This body portions coated rice, grains up to 10 × 6 mm, from a drone's hopper into two chutes; 100 a year, in dust and splashes. From the metering wheel's middle, x along its axis, z up, the wheel is 40 × 70 mm and feeds at x = ±21, a 22 × 7 mm bearing starts at x = −40 and an 18 × 2 mm felt ring at x = −36, an end cap seats at x = 42 (screws y = ±30), a motor plate at x = −80 (y = ±27, z = ±10), and a brush, 66 mm long and 3 mm thick, wipes at z = 16 from +y, seated at y = 34 with screws at x = ±37.5. The hopper's 84 × 68 mm throat, centred on x = −24, ends at z = 42 with cross screws at x = −44 and −4, z = 48, and presses with 104 N; rails at z = −31 take M4 bolts at x = −72 and −57, y = ±58; chutes 43.6 mm wide pivot on M5 screws at x = ±33, z = −39, swinging 4° each way, with 8 mm stop lugs 16 mm lower reaching y = ±24.

Hopper, wheel, motor and chutes must line up with each other, so one body holds them all. Sintered PA12 forms its funnel, barrel and forks together; only the bearing seat is bored afterwards.

The throat sits in a socket with 1 mm of play all round. Below it a funnel narrows to the wheel. Its walls are 3 mm thick measured level, but only 1.9 mm square to the flattest slope. The barrel is 56 mm outside and 41 mm inside, which leaves 0.5 mm round the wheel.

Past the brush the barrel opens out to y = 31 and leads down to an outlet 22 mm wide under each feeding ring. A grain that sticks out of the wheel there meets no edge that could shear it before it drops. Behind the outlet the barrel closes again at y = −12, and a grain still wedged in the wheel would catch on that lip.

Two beams carry the motor plate, and feet with gussets reach out to the rails. The chute forks are 44 mm apart inside, which leaves 0.2 mm each side. Notches 2.5 mm deep catch the stop lugs at 4°.

The model, in CadQuery:

```python
"""Meter housing. The top of the wheel runs toward the brush, at +y."""

import math
import cadquery as cq

CLEAR = {3: 3.4, 4: 4.5, 5: 5.5, 6: 6.6}  # clearance holes by screw size
PILOT = 2.3
BOSS_D = 8
LEAD_IN = 0.6  # chamfer at the mouth of a seat
FAR = 1000
MOTOR_Z = 390
TUBE_Z = -30
CLAMP_H = 25
FLOOR_Z = MOTOR_Z + TUBE_Z - CLAMP_H
RAIL = 20
RAIL_Y = 58
THROAT_Z = 428
HOPPER_R = 9
HOPPER_WALL = 3
THROAT, THROAT_X, THROAT_PLAY, MOUTH_TOP = (84, 68), 278, 1, 439
THROAT_SCREWS = [(x, 434) for x in (-20, 20)]
THROAT_SEAT = 41
METER_X, METER_Z = 302, 386
WHEEL_D, WHEEL_L = 40, 70
FLUTE_X = 21
BEARING_GLUE = 0.04
BARREL_D = 56
BARREL_BORE = WHEEL_D + 1
BARREL_X = (-50, 42)
CHAMBER_X = 36
CAP_SCREW_Y = 30
METER_BEARING, BEARING_X, FELT = (8, 22, 7), 40, (8, 18, 2)  # 608
LANTERN_X, LANTERN_SCREWS = -80, [(y, z) for y in (-27, 27) for z in (-10, 10)]
OUTLET, BRUSH_Z, BRUSH_SEAT, BRUSH_SCREW_X = (22, 24), 16, 34, 37.5
SPILL_Y, SPILL_KNEE = 31, -14  # from the brush to the outlet the barrel is open, so no edge can shear a seed on its way down
EAR_H, EAR_BOLTS = 8, (-72, -57)  # on the rails
FORK_Y = 22
FORK_T = 5
FORK_W = 33
FORK_DROP = 20
PIVOT_X, PIVOT_Z, SWING, SWING_LUG = 33, 347, 4, (16, 8)


def sin(degrees):
    return math.sin(math.radians(degrees))


def level(z):
    return cq.Workplane("XY", origin=(0, 0, z))


def across(y):
    """The plane of x and z at y; its normal points to -y."""
    return cq.Workplane("XZ", origin=(0, y, 0))


def lengthwise(x):
    """The plane of y and z at x."""
    return cq.Workplane("YZ", origin=(x, 0, 0))


def oblong(x, y, radius, z):
    """A rectangle over the ranges x and y, with rounded corners, at height z."""
    return (
        cq.Sketch()
        .rect(x[1] - x[0], y[1] - y[0])
        .vertices()
        .fillet(radius)
        .moved(cq.Location((sum(x) / 2, sum(y) / 2, z)))
    )


def about(middle, size):
    return middle - size / 2, middle + size / 2


def block(x, y, z):
    """A box over three ranges."""
    return cq.Workplane("XY", origin=(min(x), min(y), min(z))).box(
        abs(x[1] - x[0]), abs(y[1] - y[0]), abs(z[1] - z[0]), centered=False
    )


def seat(d, x, end):
    """A bore along the x axis with a lead-in, going in from x to end."""
    lead = math.copysign(LEAD_IN, end - x)
    return (
        cq.Workplane("XY")
        .polyline([(x, 0), (x, d / 2 + LEAD_IN), (x + lead, d / 2), (end, d / 2), (end, 0)])
        .close()
        .revolve(360, (0, 0, 0), (1, 0, 0))
    )


SIDES = (-1, 1)


def throat_outline(grow, z, x=THROAT_X):
    return oblong(about(x, THROAT[0] + 2 * grow), about(0, THROAT[1] + 2 * grow), HOPPER_R + grow, z)


EAR_Z = FLOOR_Z + RAIL - METER_Z
EAR_SCREWS = [(x, side * RAIL_Y) for side in SIDES for x in EAR_BOLTS]
MOUTH_X, MOUTH_Z = THROAT_X - METER_X, THROAT_Z - METER_Z
MOUTH_SCREWS = [(MOUTH_X + x, z - METER_Z) for x, z in THROAT_SCREWS]
CAP_SCREWS = [(side * CAP_SCREW_Y, 0) for side in SIDES]
BRUSH_SCREWS = [(side * BRUSH_SCREW_X, BRUSH_Z) for side in SIDES]


def funnel(grow):
    """The funnel from the hopper's throat to the wheel."""
    return cq.Workplane("XY").placeSketch(
        throat_outline(grow - HOPPER_WALL, MOUTH_Z, MOUTH_X),
        oblong((-46 - grow, 34 + grow), about(0, 44 + 2 * grow), 4 + grow, 26),
        oblong(about(0, 66 + 2 * grow), (-16 - grow, 22 + grow), 2 + grow, 11),
    ).loft(ruled=True)


def spill(grow, x, reach):
    """The way of the seed from the brush down to a chute."""
    y, r = OUTLET[1] / 2 + grow, BARREL_D / 2
    return (
        lengthwise(x)
        .polyline([
            (-y, 0),
            (-y, -r),
            (y + grow / 2, -r),
            (SPILL_Y + grow, SPILL_KNEE - grow / 2),
            (SPILL_Y + grow, BRUSH_Z),
            (0, BRUSH_Z),
        ])
        .close()
        .extrude(reach, both=True)
    )


pivot_z = PIVOT_Z - METER_Z
travel = SWING_LUG[1] + 2 * SWING_LUG[0] * sin(SWING)

part = lengthwise(BARREL_X[0]).circle(BARREL_D / 2).extrude(BARREL_X[1] - BARREL_X[0])
collar = (
    cq.Workplane("XY")
    .placeSketch(throat_outline(THROAT_PLAY + 3, MOUTH_Z - 4, MOUTH_X))
    .extrude(MOUTH_TOP - THROAT_Z + 4)
)
part = (
    part.union(funnel(3))
    .union(collar)
    .union(across(THROAT_SEAT).pushPoints(MOUTH_SCREWS).circle((BOSS_D + 1) / 2).extrude(2 * THROAT_SEAT))
    .union(block(about(0, 2 * BARREL_X[1]), (0, BRUSH_SEAT), about(BRUSH_Z, 12)))
    .union(spill(BRUSH_SEAT - SPILL_Y, 0, BARREL_X[1]))
    .cut(funnel(0))
    .union(lengthwise(BARREL_X[1]).pushPoints(CAP_SCREWS).circle((BOSS_D + 1) / 2).extrude(-10))
)

for side in SIDES:
    # lantern that carries the motor
    part = part.union(block((LANTERN_X, BARREL_X[0] + 4), (side * 23, side * 31), (EAR_Z, 15)))
    ear = block((LANTERN_X, BARREL_X[0]), (side * 23, side * (RAIL_Y + 7)), (EAR_Z, EAR_Z + EAR_H))
    part = part.union(ear.edges("|Z").fillet(3))
    rib = (
        lengthwise(sum(EAR_BOLTS) / 2)
        .polyline([(side * 30, EAR_Z), (side * (RAIL_Y - 5), EAR_Z + EAR_H), (side * 30, 15)])
        .close()
        .extrude(2, both=True)
    )
    part = part.union(rib)
    for end in SIDES:  # forks for the chutes, each with a notch that limits the swing
        x, y = end * PIVOT_X, (side * FORK_Y, side * (FORK_Y + FORK_T))
        notch = block(
            about(x, travel),
            (y[0], side * (FORK_Y + 2.5)),
            (pivot_z - FORK_DROP, pivot_z - SWING_LUG[0] + SWING_LUG[1] / 2 + 1),
        )
        part = (
            part.union(block(about(x, FORK_W), y, (pivot_z - FORK_DROP, pivot_z + FORK_DROP)))
            .union(block((end * (PIVOT_X - FORK_W / 2), end * BARREL_X[1]), y, (pivot_z, 0)))
            .cut(notch)
        )

pivots = [(end * PIVOT_X, pivot_z) for end in SIDES]
part = (
    part.cut(across(FAR / 2).pushPoints(pivots).circle(5.2 / 2).extrude(FAR))
    .cut(seat(BARREL_BORE, BARREL_X[1], -CHAMBER_X))
    .cut(lengthwise(-CHAMBER_X).circle(FELT[1] / 2).extrude(-FELT[2]))
    .cut(lengthwise(0).circle(14 / 2).extrude(BARREL_X[0]))
    .cut(seat(METER_BEARING[1] + BEARING_GLUE, BARREL_X[0], -BEARING_X))
)
for end in SIDES:
    part = part.cut(spill(0, end * FLUTE_X, OUTLET[0] / 2))

mouth = cq.Workplane("XY").placeSketch(
    *[
        throat_outline(THROAT_PLAY + flare, z, MOUTH_X)
        for z, flare in ((MOUTH_Z, 0), (MOUTH_TOP - METER_Z - 2, 0), (MOUTH_TOP - METER_Z, 1.5))
    ]
).loft(ruled=True)
part = (
    part.cut(block(about(0, WHEEL_L - 3), (0, FAR), about(BRUSH_Z, 3.6)))
    .cut(across(BRUSH_SEAT).pushPoints(BRUSH_SCREWS).circle(PILOT / 2).extrude(9))
    .cut(lengthwise(BARREL_X[1]).pushPoints(CAP_SCREWS).circle(PILOT / 2).extrude(-8))
    .cut(lengthwise(LANTERN_X).pushPoints(LANTERN_SCREWS).circle(PILOT / 2).extrude(12))
    .cut(level(EAR_Z).pushPoints(EAR_SCREWS).circle(CLEAR[4] / 2).extrude(EAR_H))
    .cut(mouth)
    # heat-set inserts M4, whose screws pin the hopper
    .cut(across(THROAT_SEAT).pushPoints(MOUTH_SCREWS).circle(5 / 2).extrude(2 * THROAT_SEAT))
)

result = part
```
